In a toy's three-stage planetary gearbox this piece collects the motion of one stage and drives the next, passing on up to 7.9 mN m; 180,000 a year. Take its rear face as zero: behind it three acetal planets with 1.3 mm bores lie from 0.1 to 1.7 mm, 3.6 mm off the axis, and a 1 mm shaft end reaches 0.6 mm into it to centre it. Ahead, three more planets on the same orbit, 12 teeth of module 0.3 and 20 degrees, lie from 0.9 to 2.5 mm, followed at 2.6 by a part with a 1.1 mm centring bore; everything turns inside ring teeth 10.4 mm across their tips, in grease, and is stacked from one end.

Separate pins and a pressed-on sun would be four more tiny parts to fit in every stage, so plate, pins and sun are one nylon moulding. Nylon also suits the acetal planets.

The plate is 0.8 mm thick, which leaves 0.1 mm to the planets ahead, and 9.6 across, clear of the ring's teeth by 0.4 mm. Its three pins are 1.2 mm thick and 1.7 long with chamfered ends, so planets drop on easily. Each carries 7.9 / (3 x 3.6) = 0.73 N, about 4 MPa at its root.

The sun has 12 teeth, bevelled at the end to enter the next planets. At 1.5 N a mesh they see about 12 MPa, the highest stress in the piece and still modest for nylon.

A 1 mm spigot beyond the sun centres it in the next part, and a 1.1 mm bore behind takes the shaft end. The gate is on the plate's rim, which touches nothing.

CAD program (CadQuery, mm):

```python
"""Carrier."""

import math
import cadquery as cq

GAP = 0.1  # play of the shaft end in its bore, on the diameter
LEAD_IN = 0.3
PRESSURE_ANGLE = 20
FINE_MODULE = 0.3
FINE_BACKLASH = 0.08
SUN_TEETH = 12
PLANET_TEETH = 12
PLANETS = 3
ORBIT = FINE_MODULE * (SUN_TEETH + PLANET_TEETH) / 2
PLANET_W = 1.6
TOOTH_LEAD_IN = 0.2
PLANET_PIN_D = 1.2
END_PLAY = 0.1
CARRIER_D = 9.6
CARRIER_T = 0.8
SPIGOT_L = 0.7
SHAFT_D = 1


def involute_wheel(module, teeth, tip_d, root_d, backlash, z0, z1, root_fillet=0.25):
    """Involute teeth, the first one centred on +x."""
    pitch_r, angle = module * teeth / 2, math.radians(PRESSURE_ANGLE)
    base_r = pitch_r * math.cos(angle)
    half = (math.pi * module - backlash) / (4 * pitch_r) + math.tan(angle) - angle
    first, last = (math.sqrt(max((d / 2 / base_r) ** 2 - 1, 0)) for d in (root_d, tip_d))
    rolls = [first + (last - first) * k for k in (0, 0.45, 0.65, 0.85, 1)]
    flank = []
    for t in rolls:
        r, a = base_r * math.hypot(1, t), half - t + math.atan(t)
        flank.append((r * math.cos(a), r * math.sin(a)))
    other = [(x, -y) for x, y in flank]
    x0, y0 = flank[0]
    tooth = (
        cq.Workplane("XY", origin=(0, 0, z0))
        .moveTo(x0, y0)
        .spline(flank[1:], includeCurrent=True)
        .threePointArc((tip_d / 2, 0), other[-1])
        .spline(other[-2::-1], includeCurrent=True)
        .lineTo(0.7 * x0, -0.7 * y0)
        .lineTo(0.7 * x0, 0.7 * y0)
        .close()
        .extrude(z1 - z0)
    )
    wheel = cq.Workplane("XY", origin=(0, 0, z0)).circle(root_d / 2).extrude(z1 - z0)
    for k in range(teeth):
        wheel = wheel.union(tooth.rotate((0, 0, 0), (0, 0, 1), 360 * k / teeth))
    if root_fillet:
        wheel = (
            wheel.edges("|Z")
            .filter(lambda e: abs(math.hypot(e.Center().x, e.Center().y) - root_d / 2) < 1e-4)
            .fillet(root_fillet * module)
        )
    return wheel


def fine_wheel(teeth, z0, z1):
    """A sun or planet whose teeth are bevelled at the upper end to slide into mesh."""
    tip_r, root_r = FINE_MODULE * (teeth + 1.8) / 2, FINE_MODULE * (teeth - 2.4) / 2
    wheel = involute_wheel(FINE_MODULE, teeth, 2 * tip_r, 2 * root_r, FINE_BACKLASH, z0, z1)
    bevel = (
        cq.Workplane("XZ")
        .polyline([(tip_r - LEAD_IN, z1), (tip_r + LEAD_IN, z1), (tip_r + LEAD_IN, z1 - 2 * TOOTH_LEAD_IN)])
        .close()
        .revolve(360, (0, 0, 0), (0, 1, 0))
    )
    return wheel.cut(bevel)


def planet_pins():
    return (
        cq.Workplane("XY")
        .polarArray(ORBIT, 0, 360, PLANETS)
        .circle(PLANET_PIN_D / 2)
        .extrude(-(PLANET_W + END_PLAY))
        .faces("<Z")
        .edges()
        .chamfer(LEAD_IN)
    )


top = CARRIER_T + END_PLAY + PLANET_W
carrier = (
    cq.Workplane("XY")
    .circle(CARRIER_D / 2)
    .extrude(CARRIER_T)
    .union(fine_wheel(SUN_TEETH, 0, top))
    .union(cq.Workplane("XY").circle(SHAFT_D / 2).extrude(top + SPIGOT_L))
    .faces(">Z")
    .edges()
    .chamfer(0.15)
    .cut(cq.Workplane("XY").circle((SHAFT_D + GAP) / 2).extrude(2 * SPIGOT_L))
    .union(planet_pins())
)

result = carrier
```
